The floor of a flat control box: six motor-driven pumps, 56 mm wide at 58 mm pitch, are screwed to it, and it rests on a bench. x runs across the front, y to the rear.

The box's wall stands on it round an opening of 262 × 383.5 mm, centred at y 1.75, with a 3 mm foam seal just outside that. Ten M3 screws enter the wall from below: x ±136.3 at y 0 and ±90; x ±80 at y −195.3 and 198.8. The plate must stay within 281 × 402.5 mm: x ±140.5, and y from −199.5, where a lip of the wall hangs in front of it, to 203.

Pump k (0 to 5) lies at y = −125 + 58k. Its M4 threads are at x −60, 22 mm behind that line, and at x 0, 22 mm before it. An accumulator takes M4 at x 58 and 114, y −173.7.

Pumps may leak at x ±46. The liquid must reach a probe at (67, −157), 12 mm wide, and be drainable. Splashes outside. 20 a year.

The plate needs flat faces on both sides: pumps and seal above, the bench below. It is made from 5 mm 6061-T6 plate, which is bought at that thickness, and black anodised. At 280.4 × 401.9 mm it stays inside the limits and reaches 9.2 mm past the opening, enough for the seal and the screws outside it.

All screws come from below. Their heads are countersunk so that nothing scratches the bench; an M4 head takes 2.3 of the 5 mm. The fourteen M4 holes open inside the foam seal, so their screws have an O-ring under the head to keep splashes out.

Leaks are caught by gutters 5 mm wide and 1 mm deep, which leave 4 mm of plate. One runs under each row of outlets, at x ±46, and a third crosses the front and ends at the probe. A 10 mm sump where the left gutter meets the front one has an M5 thread for a drain plug. The gutters are milled first, then the plate is turned over for the countersinks and its outline.

The part in FreeCAD (millimetres):

```python
"""Base plate."""

import FreeCAD as App
import Part
from FreeCAD import Vector

CLEAR = {2.5: 2.9, 3: 3.4, 4: 4.5, 5: 5.5, 6: 6.6, 8: 9}
SUNK_HEAD = 2.24  # ISO 10642, in diameters
PORT = 5
MOUNT_X = 22
MOUNT_Z = (-60, 0)
DRAIN_Z = 46
ROOM_X = 131
ROOM_FRONT = -190
ROOM_REAR = 193.5
ROOM_CORNER = 11
PLATE_THICK = 5
PLATE_RIM = 9.2
PLATE_EDGE = 5.3
PLATE_SCREWS = [(i * x, y) for i in (1, -1) for x, y in (*((ROOM_X + PLATE_EDGE, y) for y in (90, 0, -90)), (80, ROOM_FRONT - PLATE_EDGE), (80, ROOM_REAR + PLATE_EDGE))]
MASTER_Y, MASTER_PITCH = -125, 58
GUTTER, GUTTER_Y, PROBE = (5, 1), (-157, 170), (12, 7, 6)  # a leak runs from the pumps' outlets to the probe
SUMP_AT = (-46, -160)
SUMP_D = 10
STORE_AT = (86, -173.7)
STORE_SCREW = 28
PROBE_X = 67
WIRES = 6


def countersunk(places, size, depth):
    """Cutters for countersunk holes, with their heads in the plate's underside."""
    head, clear = SUNK_HEAD * size / 2 + 0.05, CLEAR[size] / 2
    points = [(0, 0), (head, 0), (clear, head - clear), (clear, depth), (0, depth), (0, 0)]
    profile = Part.Face(Part.makePolygon([Vector(r, 0, z) for r, z in points]))
    hole = profile.revolve(Vector(0, 0, 0), Vector(0, 0, 1), 360)
    return [hole.translated(Vector(x, y, 0)) for x, y in places]


def box_room(grow, height):
    room = Part.makeBox(2 * (ROOM_X + grow), ROOM_REAR - ROOM_FRONT + 2 * grow, height, Vector(-ROOM_X - grow, ROOM_FRONT - grow, 0))
    corners = [e for e in room.Edges if e.BoundBox.ZLength > height / 2]
    return room.makeFillet(ROOM_CORNER + grow, corners)


def master_mounts():
    return [(z, MASTER_Y + k * MASTER_PITCH + x) for k in range(WIRES) for x, z in zip((MOUNT_X, -MOUNT_X), MOUNT_Z)]


def store_screws():
    return [(STORE_AT[0] + side * STORE_SCREW, STORE_AT[1]) for side in (1, -1)]


def gutters():
    """From end to end: under each row of drains, and across the front to the leak probe."""
    front, rear = GUTTER_Y
    return [*(((x, front), (x, rear)) for x in (DRAIN_Z, -DRAIN_Z)), ((-DRAIN_Z, front), (PROBE_X - PROBE[0] / 2, front))]


def gutter(a, b):
    """Round at its far end; its near end opens into the sump or another gutter."""
    floor = PLATE_THICK - GUTTER[1]
    a, b = Vector(*a, floor), Vector(*b, floor)
    along = (b - a).normalize() * (GUTTER[0] / 2)
    across = Vector(-along.y, along.x, 0)
    wire = Part.Wire([
        Part.LineSegment(a - across, b - across).toShape(),
        Part.Arc(b - across, b + along, b + across).toShape(),
        Part.LineSegment(b + across, a + across).toShape(),
        Part.LineSegment(a + across, a - across).toShape(),
    ])
    return Part.Face(wire).extrude(Vector(0, 0, GUTTER[1]))


plate = box_room(PLATE_RIM, PLATE_THICK)

sump = Part.makeCylinder(SUMP_D / 2, GUTTER[1], Vector(*SUMP_AT, PLATE_THICK - GUTTER[1]))
sump.rotate(Vector(*SUMP_AT, 0), Vector(0, 0, 1), 90)  # puts the seam inside the gutter
drains = sump.multiFuse([gutter(a, b) for a, b in gutters()]).removeSplitter()
plate = plate.cut(drains)

holes = [Part.makeCylinder(PORT / 2, PLATE_THICK, Vector(*SUMP_AT, 0))]
holes += countersunk(PLATE_SCREWS, 3, PLATE_THICK)
holes += countersunk(master_mounts() + store_screws(), 4, PLATE_THICK)
plate = plate.cut(holes).removeSplitter()

result = plate
Part.show(result)
```
